A robot's head nods between the two upright legs of a bent yoke, and the legs must stay parallel or the pivot bearings run out of line. Design the piece that ties the legs near their tops.

The legs are 4 mm aluminium sheet, and their inner faces are 86 mm apart. Each has a 5.5 mm hole for an M5 x 12 cap screw from outside, 7 mm below the leg's upper edge.

If a guest leans on the head and only one of its two stops bears, one leg is pushed against the other with 130 N, across the line between the holes. The piece is indoors and hidden. We build 1,500 robots a year, with one of these in each.

The length is what matters: it sets the span of the legs. A round bar with faced ends gives that directly, so the spacer is 12 mm aluminium 6061-T6, turned to 86 mm. The ends have 0.3 mm chamfers, so no burr holds a leg off its face.

Both ends are tapped M5, 12 mm deep, in holes drilled 14 mm. A 12 mm screw passes the 4 mm leg and grips over 8 mm.

The bar acts as a beam held at both ends. With 130 N across it the moment is 130 x 86/2 = 5.6 N m. At the tapped section that is about 34 MPa, small for this alloy. The flat end must not tip over its edge; on the 5.7 mm radius inside the chamfer that takes about 980 N of screw tension, which an M5 gives easily. The 12 mm diameter also stays 1 mm below the legs' upper edge.

CAD program (FreeCAD, mm):

```python
"""Yoke spacer."""

import FreeCAD as App
import Part
from FreeCAD import Vector

M5 = 5
LEAD_IN = 0.3  # chamfer on turned edges
WAVE = (12.8, 15.6, 0.2, 1)  # wave washer behind the driven side's bearing: bore, outside, thickness, and height when pressed from 1.9
SHIM = (10, 15.9, 1)  # under the wave washer; chosen in steps of 0.1 from the measured spans of yoke and cheeks
YOKE_X = 42
IDLE_X = YOKE_X + SHIM[2] + WAVE[3]
TIE_D = 12
TIE_THREAD = 12

length = YOKE_X + IDLE_X

bar = Part.makeCylinder(TIE_D / 2, length)
bar = bar.makeChamfer(LEAD_IN, [e for e in bar.Edges if isinstance(e.Curve, Part.Circle)])
for d, depth in ((M5, TIE_THREAD), (4.2, TIE_THREAD + 2)):
    bar = bar.cut(Part.makeCylinder(d / 2, depth, Vector(0, 0, length - depth)))
    bar = bar.cut(Part.makeCylinder(d / 2, depth))

result = bar
Part.show(result)
```
